- Centres a removable vial rack on its turntable, within 0.1 mm of play, and closes the middle of the rack's top.
- Datum: underside of the rack's bottom disc, on the axis.
- Turntable pilot, entering from below: 15.9 mm across for the first 2.2 mm, then a cone to 8 mm across at 8 mm height.
- The rack may be lowered up to 5 mm off centre and must find its place.
- Bottom disc: 2 mm thick, hole 22.1 mm. The disc rests flat on the turntable.
- Middle disc: hole 26.4 mm, from 17 to 19 mm height.
- Top disc: underside at 37.5 mm, 2 mm thick, hole 20.2 mm.
- The discs are drawn together by other posts.
- Load: sideways knocks from a 3.1 kg rack; no torque.
- Solvent splashes. 150 a year.

The two outer discs are already drawn together, so the boss can be trapped between them without any screw. Its 26 mm body is 35.5 mm long from shoulder to shoulder, exactly the space between the discs. A 22 mm spigot centres it in the bottom disc. That spigot ends 0.2 mm above the disc's underside, so the disc and not the boss rests on the turntable.

The bore is 16 mm, which gives the required 0.1 mm on the pilot, and it goes up to 10 mm, 2 mm beyond the pilot's tip. A 1 mm chamfer opens the mouth to 18 mm. With the pilot's 8 mm tip this catches the rack from 5 mm aside.

The top is a 20 mm dome with a 5 mm round, 6.5 mm above the disc, smooth to wipe. All of it is round, so it is turned from 303, which machines easily and does not need plating.

CAD program (FreeCAD, mm):

```python
"""Rack boss."""

import math
import FreeCAD as App
import Part
from FreeCAD import Vector

LEAD = 0.4
PILOT = (16, 8)
DISC_T = 2
DISC_Z = (125, 142, 162.5)
BOSS_D, BOSS_SPIGOT, DOME_D, DOME_H = 26, 22, 20, 6.5
DOME_R = 5

shoulder = DISC_Z[2] - DISC_Z[0]
top, bore = shoulder + DISC_T + DOME_H, PILOT[0] / 2

# Half section as (radius, z), open at the rounded corner of the dome
section = [(DOME_D / 2 - DOME_R, top), (0, top),
           (0, PILOT[1] + 2), (bore, PILOT[1] + 2), (bore, 1.2), (bore + 1, 0.2),
           (BOSS_SPIGOT / 2 - LEAD, 0.2), (BOSS_SPIGOT / 2, 0.2 + LEAD), (BOSS_SPIGOT / 2, DISC_T), (BOSS_D / 2, DISC_T),
           (BOSS_D / 2, shoulder), (DOME_D / 2, shoulder), (DOME_D / 2, top - DOME_R)]
points = [Vector(r, 0, z) for r, z in section]
reach = DOME_R * math.sqrt(0.5)
middle = Vector(DOME_D / 2 - DOME_R + reach, 0, top - DOME_R + reach)
rounding = Part.Arc(points[-1], middle, points[0]).toShape()

profile = Part.Face(Part.Wire(Part.makePolygon(points).Edges + [rounding]))
boss = profile.revolve(Vector(0, 0, 0), Vector(0, 0, 1), 360)

result = boss
Part.show(result)
```
